The case holds the gears between a motor and a sweeping roller that runs at 1,250 rpm, close to dust and hair. Datum: the motor axis, x toward the roller axis, z from the motor's front face into the case.

- Motor: 10 mm spigot, 2.6 mm high; two M2.5 holes at y ±8.
- Gears: 2 mm pins at x 14 and 29.3; tip radii 11.6 and 12.1 mm. The first gear's underside is at z 3.
- Output at x 47.9: a 10 mm shaft in a sealed 10 × 15 × 4 mm ball bearing; tip radius 7.7 mm; up to 29 N at the teeth.
- Lid: lands at z 13, with 2.2 mm screws at (−10.5, 0), (21.5, ±13) and (42, −10.5).
- Roller housing: 2.2 mm screws at (36.3, −23.8) and (70.4, −15.4), against the z 0 face.

Quantity: 150,000 a year.

One piece should set all four shaft positions, so motor, pins and bearing all sit in the same floor. I mould it in nylon, which is tough and stands grease.

The floor is 2 mm thick and the walls about 1.9 mm, or 1.5 mm round the output, following the gears closely: the larger one has roughly 0.4 mm of room. The motor centres in a 10.1 mm hole. The pins are pressed into 1.97 mm bores.

The bearing is pressed into a seat moulded at 14.83 mm, 4 mm deep, inside a ring that merges with the case wall round its outer side; together they are 2.2 mm thick there. Below it the floor is relieved to 13.4 mm, so the shoulder touches the outer ring only and the seal runs free. Nylon takes up water, though, and grows by some 0.6% in room air: a seat moulded at 14.92 mm would open to 15.01 mm and let the bearing go loose. From 14.83 mm dry it grows to 14.92 mm, which leaves a press of 0.08 mm. The case is therefore conditioned first, and the bearing is pressed in only then.

A 4.2 mm boss, 0.8 mm high, gives the first gear a small face to run on at z 2.8. Two flat arms reach the housing's screws. All of it draws along z, without slides.

The model, in OpenSCAD:

```openscad
// Roller gear case.

$fn = 96;
eps = 0.01;

SIDES = [-1, 1]; // left, right
DRAFT = 0.7;
THIN = 2.0;
// for 2.2 thread-forming screws
PILOT_S = 1.7;
CLEAR_S = 2.4;
BOSS_S = 5.0;
WHEEL_STAGE = [0.5, 11, 45]; // module, pinion, wheel
THRUST = [4.2, 0.8];
CASE_H = 13;
ROLLER_X = 18;
ROLLER_Z = 19.5;
IDLER_TEETH = 39;
SOCKET_TEETH = 23;
ROLLER_SLOPE = 26;
ROLLER_SPIGOT = [10, 2.6];
ROLLER_BOLTS = [for (s = SIDES) [0, s * 8]];
PINION_SHAFT = WHEEL_STAGE[0] * (WHEEL_STAGE[1] + WHEEL_STAGE[2]) / 2;
IDLER_SHAFT = PINION_SHAFT + 0.6 * (12 + IDLER_TEETH) / 2;
SOCKET_SHAFT = IDLER_SHAFT + 0.6 * (IDLER_TEETH + SOCKET_TEETH) / 2;
ROLLER_SHAFTS = [0, PINION_SHAFT, IDLER_SHAFT, SOCKET_SHAFT];
ROLLER_CASE_SCREWS = [[-10.5, 0], [21.5, 13], [21.5, -13], [42, -10.5]];
SOCKET_BEARING = [10, 15, 4];
ROLLER_PILLARS = [[18, 46], [45, 23.5]]; // x, z

function polar(r, angle, centre = [0, 0]) = centre + r * [cos(angle), sin(angle)];

ROLLER_MOTOR = polar(ROLLER_SHAFTS[3], 180 - ROLLER_SLOPE, [ROLLER_X, ROLLER_Z]); // x, z

// Where a point of the robot's side view lies on the roller's gear case.
function roller_case_point(p) =
    let (d = p - ROLLER_MOTOR, a = ROLLER_SLOPE)
    [d[0] * cos(a) - d[1] * sin(a), -d[0] * sin(a) - d[1] * cos(a)];

ROLLER_CASE_EARS = [for (c = ROLLER_PILLARS) roller_case_point(c)];
ROLLER_PINS = [[ROLLER_SHAFTS[1], 0], [ROLLER_SHAFTS[2], 0]];
ROLLER_END = [ROLLER_SHAFTS[3], 0];

// Circles at z0, drawn to z1 and narrowing on the way by their draft.
module rise(d, centres, z0, z1, slope = DRAFT) {
    h = abs(z1 - z0);
    end = d / 2 - h * tan(slope);
    for (c = centres)
        translate([c[0], c[1], min(z0, z1)])
            cylinder(h = h, r1 = z1 > z0 ? d / 2 : end, r2 = z1 > z0 ? end : d / 2);
}

module flat(d, centres, z0, z1) {
    rise(d, centres, z0, z1, 0);
}

// Deep cored holes that open at z, with draft.
module pilots(d, centres, z, end) {
    rise(d + 0.05, centres, z + eps, end, 0.5);
}

// Lead-in chamfers of holes that open upward at z.
module mouth(d, centres, z, size = 0.4) {
    for (c = centres)
        translate([c[0], c[1], z - size - 0.2])
            cylinder(h = size + 0.2 + eps, r1 = d / 2 - 0.2, r2 = d / 2 + size + eps);
}

module roller_case_body(z0, z1, inset = 0) {
    hull()
        rise(2 * (14.5 - inset), [[0, 0], ROLLER_PINS[1]], z0, z1);
    hull() {
        rise(2 * (14.3 - inset), [[ROLLER_SHAFTS[2] + 0.5, 0]], z0, z1);
        rise(2 * (9.7 - inset * 0.8), [ROLLER_END], z0, z1);
    }
}

module ear(tip, root) {
    hull() {
        flat(7, [tip], 0, THIN);
        flat(10, [root], 0, THIN);
    }
}

shaft = SOCKET_BEARING[0];
outer = SOCKET_BEARING[1];
wide = SOCKET_BEARING[2];
seat = outer - 0.17; // as moulded, dry; conditioning opens it by 0.6% to 14.92, and the bearing is pressed in after that

difference() {
    union() {
        difference() {
            union() {
                roller_case_body(0, CASE_H);
                ear(ROLLER_CASE_EARS[0], [36, -6]);
                ear(ROLLER_CASE_EARS[1], [50, -3]);
            }
            roller_case_body(CASE_H + eps, THIN, 1.9);
        }
        rise(BOSS_S, ROLLER_CASE_SCREWS, 0, CASE_H);
        rise(outer + 3.6, [ROLLER_END], THIN - eps, THIN + wide);
        flat(THRUST[0], [ROLLER_PINS[0]], THIN - eps, THIN + THRUST[1]);
    }
    // Seat of the socket gear's bearing; its shoulder touches the outer ring only
    flat(seat, [ROLLER_END], THIN, THIN + wide + eps);
    mouth(seat, [ROLLER_END], THIN + wide, size = 0.3);
    flat(outer - 1.6, [ROLLER_END], THIN - 0.3, THIN + eps);
    flat(shaft + 0.4, [ROLLER_END], -eps, THIN + eps);
    flat(1.97, ROLLER_PINS, -eps, THIN + THRUST[1] + eps);
    flat(ROLLER_SPIGOT[0] + 0.1, [[0, 0]], -eps, THIN + eps);
    flat(2.7, ROLLER_BOLTS, -eps, THIN + eps);
    flat(CLEAR_S, ROLLER_CASE_EARS, -eps, THIN + eps);
    pilots(PILOT_S, ROLLER_CASE_SCREWS, CASE_H, THIN);
}
```
